All lines from the surface to an underwater digging machine are coupled at the top of its mast, on a level 100 mm square tube. Take x along the tube from the stop valve's centre, and y sideways from the tube's axis. The valve (260 × 72 mm, 10 kg) sits at y = 165 on M12 screws at x = ±115; its four lower hose couplings, 32 mm across flats, point down at x = ±24 and ±72. Eight M24 bulkhead unions stand at y = 90, every 48 mm from x = -168 to 168. Two M24 electric feed-throughs stand at y = 165, x = 163 and 211. A shackle at x = 220, y = 95 takes the umbilical's pull of 2 kN. Four machines a year need one each.

Everything here passes through or stands on one level, so a single flat plate serves: 453 × 255 × 20 mm of S355, laser-cut and welded along the tube. It laps the tube by about 90 mm and overhangs to one side, where nuts and hoses have free space below. The union row leaves about 20 mm between nuts and tube.

Unions and feed-throughs get plain 25 mm holes and are clamped by their own nuts. The valve's lower couplings need a common slot, 188 × 44 mm, which clears their hexagons. Its two M12 screws go into threads in the plate, so the valve comes off from above.

The shackle has a 22 mm hole in the plate itself, so the umbilical pulls on steel and not on the fittings. With 2 kN about 50 mm out from the tube, a strip 100 mm wide sees 15 MPa.

CAD program (FreeCAD, mm):

```python
"""Coupling plate. x and y run from the machine's own origin: the stop valve's centre is at x = -428, the tube's axis at y = -485. z = 0 is the tube's top."""

import FreeCAD as App
import Part
from FreeCAD import Vector

PLATE = 20


def grid(xs, ys):
    return [(x, y) for x in xs for y in ys]


def pm(value):
    return -value, value


CHEEK_OUT = 415
TAIL_Y = CHEEK_OUT + PLATE
TUBE_W = 100
MAST_Y = -TAIL_Y - TUBE_W / 2
UNIONS, FEED_THROUGHS = grid(range(-500, -259, 48), (-395,)), grid((-265, -217), (-320,))  # the lines from the surface are coupled on top of these and of the stop valve
SERVICE_UNIONS = grid((-548, -596), (UNIONS[0][1],))  # the locks' release line, and grease
STOP_VALVE_AT = (-428, -320)
STOP_PORTS = grid((-72, -24, 24, 72), (0,))
STOP_SCREWS = grid(pm(115), (0,))
GRIP_HOLE = 22
GRIP_AT = (-208, -390)


def pierce(d, *places):
    return [Part.makeCylinder(d / 2, PLATE + 2, Vector(x, y, -1)) for x, y in places]


def window(x, y, w, h, r):
    box = Part.makeBox(w, h, PLATE + 2, Vector(x - w / 2, y - h / 2, -1))
    return box.makeFillet(r, [e for e in box.Edges if e.BoundBox.ZLength > PLATE])


def moved(points, dx, dy):
    return [(x + dx, y + dy) for x, y in points]


plate = Part.makeBox(-175 + 628, -270 - (MAST_Y - 40), PLATE, Vector(-628, MAST_Y - 40, 0))

cuts = [window(*STOP_VALVE_AT, 2 * STOP_PORTS[-1][0] + 44, 44, 10)]
cuts += pierce(25, *UNIONS, *SERVICE_UNIONS, *FEED_THROUGHS)
cuts += pierce(12, *moved(STOP_SCREWS, *STOP_VALVE_AT))
cuts += pierce(GRIP_HOLE, GRIP_AT)

result = plate.cut(cuts)
Part.show(result)
```
